Where a scrubbing brush's shaft passes through the side wall of a pool cleaner's chassis, it needs a plain bearing. Take the wall's inner face as datum. The wall is about 3 mm thick, with a 22.8 mm hole and a keyway 2.9 mm wide that reaches 12.7 mm from the axis. The shaft's journal is moulded in acetal and tapers from 17.99 mm, 4.4 mm outboard, to 17.85 mm, 2.5 mm inboard. Gear teeth begin 4.7 mm outboard, and the turning brush core ends 2.8 mm inboard and can push outward. A jammed brush loads the bearing with 90 N; the normal speed is 120 rpm. It gets sand and water and no grease. Two go into each machine, 60,000 a year.

The bush is a single small moulding in unfilled PBT, which takes up little water, moulds to size and runs well against the acetal journal without grease. Acetal would be the usual choice for a bush in water, but acetal that rubs on acetal without grease wears fast and squeaks.

Its bore opens from 18.12 to 18.26 mm toward the outside. That is the journal's own taper, so the gap stays near 0.14 mm over the 6.3 mm up to the end chamfer and the load spreads: 90 / (18 x 6.3) = 0.8 MPa, at a rubbing speed of 0.11 m/s.

The bush goes in from inside. A flange 28 mm across and 2.5 thick then lies between wall and brush core and takes the core's push, with 0.3 mm of play. On the outside the bush ends 0.3 mm before the gear's teeth. A 2.6 mm key in the wall's keyway stops it from turning with the shaft.

The model, in FreeCAD:

```python
"""Brush bush, in unfilled PBT because its journal is acetal. Keyed in the chassis from inside; its flange takes the core's outward thrust"""

import math
import FreeCAD as App
import Part
from FreeCAD import Vector

DRAFT = 1
JOURNAL_D, BRUSH_BUSH_D, BRUSH_BUSH_L, BUSH_KEY, COLLAR_T = 18, 22.5, 4.4, 2.6, 2.5
CHASSIS_T = 3


def tan(degrees):
    return math.tan(math.radians(degrees))


r, out, end = JOURNAL_D / 2, BRUSH_BUSH_D / 2, BRUSH_BUSH_L
profile = [(r + 0.06, -COLLAR_T), (14, -COLLAR_T), (14, 0), (out, 0), (out - 0.04, end - 0.8), (out - 0.5, end), (r + 0.6, end), (r + 0.13, end - 0.6)]
points = [Vector(x, 0, z) for x, z in profile]
bush = Part.Face(Part.makePolygon(points + points[:1])).revolve(Vector(0, 0, 0), Vector(0, 0, 1), 360)

# The key narrows along the wedge's y, which is then turned up to z
near = BUSH_KEY / 2
far = near - CHASSIS_T * tan(DRAFT)
key = Part.makeWedge(out - near, 0, -near, -far, out - far, out + near, CHASSIS_T, near, far, out + far)
key.rotate(Vector(0, 0, 0), Vector(1, 0, 0), 90)

result = bush.fuse(key).removeSplitter()
Part.show(result)
```
